At two corners of a caged drone, the side rail is pushed edge-on into a fork in an arm's tip. When a hard landing spreads the cage, the rail tries to slide back out with up to 180 N. We need a small part that ties rail to arm there, 300 a year.

Datum: the arm's upper edge, x outward along the arm. The arm is 2.66 thick. The rail's upper face lies 5.8 below the datum and has M2 threads at x −1, 6 to either side of the arm's middle; the rail is 1.9 thick. The arm's edge has a notch from x 3.65 to 6.05 with a flat outer wall 2 deep. Beyond it, from x 6.05, the arm stands 1.5 higher. The fork alone must set the rail's height. The part goes on from above, after rail and arm are joined.

The pull runs along the arm, so the shoe stands astride it and hooks into the notch. Sintered PA12 suits 300 small pieces a year and leaves the shape free.

A key 2 thick reaches 2 down into the notch, with a tapered tip below that to find its way in. Against the notch's outer wall it bears on 2.66 × 2, so 180 N gives 34 MPa. The key spans the slot and is joined to the wall on both sides.

The foot is 3 thick and takes both M2 screws; an M2 × 5 then fills the rail's 1.9 of thread. Gussets run from the screws to both ends of the shoe, and so carry the key's pull to them.

The slot is 2.86 wide, 0.1 a side over the arm, and widens by 0.6 a side at its mouth. Above the arm 0.3 stays free. Without that gap the screws would clamp the rail against the arm's top, and the fork would no longer set its height.

The part in build123d (millimetres):

```python
"""Tip shoe. Stands astride the arm's tip and is screwed to the rail on both sides; z = 0 is the arm's upper edge."""

import math
from build123d import *

M2_PRINTED = 2.4
RAIL_Z = 1
RAIL_T = 1.9
RAIL_FACE = {1: RAIL_Z + RAIL_T, -1: RAIL_Z}
ARM_T = 2.66
LEAD_IN = 0.6
SHOE_L = 12
SHOE_SEAT_Z = 8.7
SHOE_WALL = 1.5
SHOE_SCREW, SHOE_FOOT = (-1, 6), (5.2, 3)
SHOE_KEY_T, SHOE_KEY_DEPTH = 2, 2  # a key in the shoe bears in a notch behind the lip, and holds the rail when a landing spreads the cage
SHOE_ROOM = 0.3  # over the arm, so that the arm's fork alone sets the rail's height


def sin(a):
    return math.sin(math.radians(a))


def cos(a):
    return math.cos(math.radians(a))


def symmetric(half):
    """A whole outline from its half at positive x."""
    return [*half, *[(-p[0], *p[1:]) for p in reversed(half)]]


def outline(corners):
    """A face from corners (x, y) or (x, y, radius)."""
    ends = []
    for before, at, after in zip([corners[-1], *corners], corners, [*corners[1:], corners[0]]):
        p = Vector(at[:2])
        a, b = (Vector(before[:2]) - p).normalized(), (Vector(after[:2]) - p).normalized()
        r, half = at[2] if len(at) > 2 else 0, a.get_angle(b) / 2
        reach = r * cos(half) / sin(half)
        ends.append((p + a * reach, p + (a + b).normalized() * (r / sin(half) - r), p + b * reach) if r else (p,))
    edges = []
    for this, following in zip(ends, [*ends[1:], ends[0]]):
        if len(this) == 3:
            edges.append(Edge.make_three_point_arc(*this))
        edges.append(Edge.make_line(this[-1], following[0]))
    face = Face(Wire(edges))
    return face if face.normal_at().Z > 0 else -face


low, (foot_w, foot_t) = RAIL_FACE[1] - SHOE_SEAT_Z, SHOE_FOOT
width = ARM_T + 2 * SHOE_WALL
with BuildPart() as part:
    with BuildSketch(Plane.XY.offset(low)):
        Rectangle(SHOE_L, width)
    extrude(amount=SHOE_WALL - low)
    fillet(part.edges().filter_by(Axis.X).group_by(Axis.Z)[-1], 1)
    with BuildSketch(Plane.XY.offset(low)):
        half = [(-SHOE_L / 2, width / 2), SHOE_SCREW, (SHOE_L / 2, width / 2)]  # gussets from the screws to the shoe's ends
        add(outline(half + [(x, -y) for x, y in reversed(half)]))
        with Locations((SHOE_SCREW[0], 0)):
            SlotCenterToCenter(2 * SHOE_SCREW[1], foot_w, rotation=90)
            with GridLocations(0, 2 * SHOE_SCREW[1], 1, 2):
                Circle(M2_PRINTED / 2, mode=Mode.SUBTRACT)
    extrude(amount=foot_t)
    with BuildSketch(Plane.YZ):
        add(outline(symmetric([(ARM_T / 2 + 0.1, SHOE_ROOM), (ARM_T / 2 + 0.1, low + LEAD_IN), (ARM_T / 2 + 0.1 + LEAD_IN, low)])))
    extrude(amount=SHOE_L, both=True, mode=Mode.SUBTRACT)
    with BuildSketch(Plane.XZ):  # the key and its lead-in
        with Locations(((SHOE_L - SHOE_KEY_T) / 2, 0)):
            add(outline(symmetric([(SHOE_KEY_T / 2, SHOE_ROOM), (SHOE_KEY_T / 2, -SHOE_KEY_DEPTH), (SHOE_KEY_T / 2 - LEAD_IN, -SHOE_KEY_DEPTH - LEAD_IN)])))
    extrude(amount=width / 2, both=True)

result = part.part
```
